An air muscle along the thumb of a glove ends in a hard cap, which is lashed to a strong tape loop inside the thumb's cloth. The cap must not chafe the stretch mesh, nor the lashing cut it.

- Datum: the thumb's near seam, X toward the tip, Z out of the palm side.
- The loop lies inside from X 0 to 5.
- The mesh's own side seam runs at Z −7, under the middle of the cap.
- The cap is 9 mm across. The lashing enters the cloth at X 4.5, at Z −11.5 and −2.5.
- The muscle's pull reaches about 59 N, all of it through the lashing to the loop.
- The cap must sit close: less than 0.6 mm between it and the mesh.
- One per glove, 20 gloves a year.

What is wanted is a firm, thin layer between a hard cap and soft mesh. Woven nylon tape of 0.4 mm fits the gap and does not ladder when thread pulls through it.

The patch is 7.1 mm along the thumb and 12 mm round it, centred on Z −7. It therefore bridges the side seam with 6 mm on each panel, and the cap does not bear on the seam itself. The lashing holes stand 1.5 mm inside its short edges and 2.6 mm from its far edge. It covers the full width of the loop below, so each stitch passes tape, mesh and loop together. The loop bears the 59 N; the patch only keeps the thread from sawing.

Corners are rounded to 1.5 mm against lifting. The piece is cut flat by laser and curved to the thumb.

The model, in build123d:

```python
"""Cap tape."""

import math
from bisect import bisect
from functools import cache
from itertools import accumulate
from build123d import *

KNIT = 0.4
LAY = 0.05  # between layers that are sewn or bonded
FLAT = (5, 2.1)  # flat on the palm side, round on the back
FINGER_ROWS = {
    "long": [(0, -12, 10, -22, 0, FLAT, -11), (14, -13, 10, -23, 0, FLAT, -11), (26, -12, 10, -21, 0, FLAT, -10), (36, -10, 11, -19, 0, FLAT, -9)],
    "short": [(0, -11, 10, -20, 0, FLAT, -10), (11, -10, 11, -20, 0, FLAT, -10), (21, -9, 11, -19, 0, FLAT, -9), (29, -9, 11, -18, 0, FLAT, -8)],
    "thumb": [(0, -14, 14, -23, 9, 2.3, -7), (9, -14, 13, -24, 9, 2.4, -7), (21, -12, 12, -22, 6, (3, 2.1), -8), (32, -10, 11, -19, 0, FLAT, -9)],
}
CAP_TAPE = (3.6, -7, 7.1, 12)


def section(x, y0, y1, z0, z1, n, mid, slope, side):
    """The outline across X at x: y0 to y1 wide at height mid, z0 to z1 high. n: 2 an ellipse, 6 nearly square."""
    y, half, edges = (y0 + y1) / 2, (y1 - y0) / 2, []
    for high, power in zip((z1 - mid, z0 - mid), n):
        lean = min(slope * abs(high), 0.6 * half)
        turns = [k * math.pi / 200 for k in range(201)]
        rise = [abs(math.sin(t)) ** (2 / power) if 0 < k < 200 else 0 for k, t in enumerate(turns)]
        fine = [(x, y + (half - lean * r) * math.copysign(abs(math.cos(t)) ** (2 / power), math.cos(t)), mid + high * r) for t, r in zip(turns, rise)]
        run = [0, *accumulate(math.dist(a, b) for a, b in zip(fine, fine[1:]))]
        spots = [(bisect(run, s := run[-1] * k / 12) - 1, s) for k in range(1, 12)]
        points = [fine[0], *(tuple(u + (v - u) * (s - run[i]) / (run[i + 1] - run[i]) for u, v in zip(fine[i], fine[i + 1])) for i, s in spots), fine[-1]]
        ways = [Vector(0, -lean, way * high).normalized() * (run[-1] / 12) for way in (1, -1)]
        edges.append(Edge.make_spline(points, ways, parameters=list(range(13)), scale=False))
    return Wire([edges[side < 0], Edge.make_line((x, y0, mid), (x, y1, mid))] if side else edges)


def domed(row, depth):
    """Rows that close an end over depth."""
    x, y0, y1, z0, z1, n, mid = row
    y = (y0 + y1) / 2
    return [(x - depth * (1 - math.sqrt(1 - f * f)), y + (y0 - y) * f, y + (y1 - y) * f, mid + (z0 - mid) * f, mid + (z1 - mid) * f, n, mid)
            for f in (1, 0.99, 0.97, 0.93, 0.87, 0.8, 0.7, 0.6, 0.5, 0.4, 0.3, 0.2, 0.12)]


def even(rows, count):
    """Rows at even steps, on curves that pass through the given ones and never overshoot them."""
    flat = [(*r[:5], *(r[5] if isinstance(r[5], tuple) else (r[5], r[5])), r[6]) for r in rows]
    steps = [math.hypot(b[0] - a[0], max(abs(v - u) for u, v in zip(a[1:5], b[1:5]))) for a, b in zip(flat, flat[1:])]
    rates = [[(v - u) / h for u, v in zip(a, b)] for a, b, h in zip(flat, flat[1:], steps)]
    slopes = [rates[0], *([2 * p * q / (p + q) if p * q > 0 else 0 for p, q in zip(a, b)] for a, b in zip(rates, rates[1:])), rates[-1]]
    out = []
    for i in range(count):
        s, k = i * sum(steps) / (count - 1), 0
        while k < len(steps) - 1 and s > steps[k]:
            s, k = s - steps[k], k + 1
        t, h = s / steps[k], steps[k]
        r = [(1 + 2 * t) * (1 - t) ** 2 * a + t * (1 - t) ** 2 * h * p + t * t * (3 - 2 * t) * b + t * t * (t - 1) * h * q for a, b, p, q in zip(flat[k], flat[k + 1], slopes[k], slopes[k + 1])]
        out.append((*r[:5], (r[5], r[6]), r[7]))
    return out


def body(rows, depth=0.0, side=0, end=None, past=0.0):
    """A solid along X through rows, depth under their surface (over it, if negative). side: 1 the palm half, -1 the back half.
    end: (length, "dome") closes it. past: it runs so far beyond its open ends and its side seam, to hollow another."""
    near = [(rows[max(k - 1, 0)], rows[min(k + 1, len(rows) - 1)]) for k in range(len(rows))]
    rows = [(r[0], *(r[i] + depth * math.hypot(1, (b[i] - a[i]) / (b[0] - a[0])) * (1 if i % 2 else -1) for i in range(1, 5)), *r[5:]) for r, (a, b) in zip(rows, near)]
    if end:
        rows = rows[:-1] + domed((rows[-1][0] - depth, *rows[-1][1:]), end[0] - depth)
    rows = even(rows, 24 if end else 11)
    beyond = lambda a, b: (*(u + (u - v) * past / abs(a[0] - b[0]) for u, v in zip(a[:5], b[:5])), *a[5:])
    rows[0] = beyond(rows[0], rows[1])
    if not end:
        rows[-1] = beyond(rows[-1], rows[-2])
    return Solid.make_loft([section(*r[:6], r[6] - side * past, 0.03, side) for r in rows])


@cache
def skin(rows, side, under, thick, end):
    with BuildPart() as half:
        add(body(rows, under, side, end))
        add(body(rows, under + thick, side, end, 0.2), mode=Mode.SUBTRACT)
    return half.part


def layer(rows, side, under=0.0, thick=KNIT, end=None):
    """A skin of that thickness, its outside so far under the surface of rows: whole if side is 0, else the half that side names."""
    return skin(tuple(rows), side, under, thick, end)


def overlay(rows, side, outline, end=None, toward=None, thick=KNIT):
    """Cloth that lies on the surface of rows, within an outline seen along Z, or thrown toward one side."""
    cloth = layer(rows, side, -LAY - thick, thick, end)
    with BuildPart() as patch:
        extrude(outline, amount=40, dir=toward or (0, 0, 1), both=not toward)
        add(cloth, mode=Mode.INTERSECT)
    return patch.part


x, z, long, wide = CAP_TAPE
with BuildSketch(Plane.XZ.offset(2)) as outline:
    with Locations((x, z)):
        RectangleRounded(long, wide, 1.5)

result = overlay(FINGER_ROWS["thumb"], 0, outline.sketch, toward=(0, -1, 0))
```
